In a golf trolley's upper hinge, a disc on the mast's shaft locks the bag cradle and the handle, and stops both at their ends.

Angles are from aft toward up, seen from the left, folded. Depths run outward, to the right, from the disc's inner face.

- Shaft: aluminium hexagon, 22 mm across flats, yield 276 MPa, one corner at -12.8°.
- Bolt: on the cradle, at 35°. It turns by +202°. Locked, its wedge is 4 mm wide at 19.5 mm radius, with 5° flanks; drawn, it clears 26 mm.
- Handle stop: a 5 mm pin at 20.3 mm radius, from 72° through +130°.
- A turning cover leaves 27.45 mm radius to 4.5 mm depth, then runs on this piece with a 32 mm bore. The next part begins at 10.2 mm.
- Torque: 100 N m; a twin shares it, but may not share evenly.
- 20,000 a year.

All the angles can be pressed into one sintered piece, which is then hardened and coated. It has two levels.

The plate is 4 mm thick and 25.5 mm in radius, so the drawn bolt passes over it. Two notches, at 35° and 237°, take the wedge. Over the part of the circle where the cradle must not go, the rim rises to 27.2 mm. The drawn bolt runs against it at both ends, so no separate stop is needed. A bay cut down to 17.3 mm lets the handle's pin travel its 130° and stops it.

The 4 mm plate alone would overload the shaft's flats. A boss, 31.5 mm across, makes the hub 10 mm long. With 9 mm of grip even the full torque gives 100,000 / (2 x 9 x 6.35²) = 138 MPa. The bolt's side force adds about a third. The cover turns on the boss.

The model, in FreeCAD:

```python
"""Right mast disc. x points aft and y up; depth runs toward -z, from the inner face at z = 0."""

import math
import FreeCAD as App
import Part
from FreeCAD import Vector

LEAD_IN, WEDGE, WEDGE_SPARE = 0.5, 5, 0.7  # the bolt's wedge seats on flanks that lock themselves, and goes deeper as it wears
MAST_RISE = 12.8
HANDLE_OPEN = 130
CRADLE_OPEN = 202
HEX_AF = 22
HEX_PLAY = 0.04
DISC_R = 25.5
DISC_STOP_R = 27.2
DISC_T = 4
DISC_NOTCH_R = 19.5
DISC_PEG_R = 20.3
STOP_PIN_ANGLE = 72
STOP_PIN_D = 5
DISC_BOSS_D = 31.5
DISC_HUB = 10
DISC_BOSS_FILLET = 0.6
BOLT_ANGLE = 35
BOLT_TIP = 4

ORIGIN, Z = Vector(0, 0, 0), Vector(0, 0, 1)


def hexagon(across_flats, z):
    """The closed outline of the shaft's hexagon, at height z."""
    r = across_flats / math.sqrt(3)
    angles = [math.radians(60 * k - MAST_RISE) for k in range(6)]
    points = [Vector(r * math.cos(a), r * math.sin(a), z) for a in angles]
    return points + points[:1]


def lead_in(across_flats, mouth, way, land):
    """The chamfer at the mouth of a hole that runs on that way; a sintered one ends in a land."""
    wide = hexagon(across_flats + 2 * (LEAD_IN + land), mouth)
    narrow = hexagon(across_flats + 2 * land, mouth + way * LEAD_IN)
    low, high = sorted([wide, narrow], key=lambda ring: ring[0].z)
    faces = [Part.Face(Part.makePolygon(low[::-1])), Part.Face(Part.makePolygon(high))]
    for k in range(6):
        faces.append(Part.Face(Part.makePolygon([low[k], low[k + 1], high[k + 1], high[k], low[k]])))
    return Part.makeSolid(Part.Shell(faces))


def notch(angle, tip, width):
    """For a wedge of that width at the radius tip."""
    half = lambda r: width / 2 + (r - tip) * math.tan(math.radians(WEDGE))
    floor = tip - WEDGE_SPARE
    points = [(floor, -half(floor)), (60, -half(60)), (60, half(60)), (floor, half(floor))]
    outline = Part.makePolygon([Vector(x, y, -9) for x, y in points + points[:1]])
    wedge = Part.Face(outline).extrude(Vector(0, 0, 18))
    corners = [e for e in wedge.Edges if e.BoundBox.ZLength > 17 and e.CenterOfMass.x < tip]
    return wedge.makeFillet(0.5, corners).rotated(ORIGIN, Z, angle)


def sized_hexagon(low, high):
    """The hole of a sintered piece on a shaft, with a lead-in at both faces."""
    across_flats = HEX_AF + HEX_PLAY
    hole = Part.Face(Part.makePolygon(hexagon(across_flats, low))).extrude(Vector(0, 0, high - low))
    return [hole, lead_in(across_flats, low, 1, 0.2), lead_in(across_flats, high, -1, 0.2)]


def lock_disc(open_angle, bay, rim):
    disc = Part.makeCylinder(DISC_R, DISC_T).fuse(rim).removeSplitter()
    disc = disc.cut([bay] + [notch(BOLT_ANGLE + a, DISC_NOTCH_R, BOLT_TIP) for a in (0, open_angle)]).removeSplitter()
    corners = [e for e in disc.Edges
               if e.BoundBox.ZLength > DISC_T - 0.1 and math.hypot(e.CenterOfMass.x, e.CenterOfMass.y) > DISC_R - 0.1]
    return disc.makeFillet(0.6, corners)


def sector(start, end, inner, outer):
    """A part of a ring, between two angles."""
    wedge = Part.makeCylinder(outer, DISC_T, ORIGIN, Z, end - start).rotated(ORIGIN, Z, start)
    return wedge.cut(Part.makeCylinder(inner, DISC_T))


def make_mast_disc():
    """The left twin, mirrored below. Keyed to the shaft by a boss that stands outward. Its high rim stops the cradle's bolt, and its bay the handle's stop pin"""
    start, spare = STOP_PIN_ANGLE, math.degrees(math.asin(STOP_PIN_D / 2 / DISC_PEG_R))
    bay = sector(start - spare, start + HANDLE_OPEN + spare, DISC_PEG_R - 3, 30)
    plate = lock_disc(CRADLE_OPEN, bay, sector(BOLT_ANGLE + CRADLE_OPEN, BOLT_ANGLE + 360, 20, DISC_STOP_R))
    disc = plate.fuse(Part.makeCylinder(DISC_BOSS_D / 2, DISC_HUB)).removeSplitter()
    foot = [e for e in disc.Edges
            if isinstance(e.Curve, Part.Circle)
            and abs(e.Curve.Radius - DISC_BOSS_D / 2) < 0.01
            and abs(e.Curve.Center.z - DISC_T) < 0.1]
    disc = disc.makeFillet(DISC_BOSS_FILLET, foot)
    return disc.cut(sized_hexagon(0, DISC_HUB)).removeSplitter()


result = make_mast_disc().mirror(ORIGIN, Z)
Part.show(result)
```
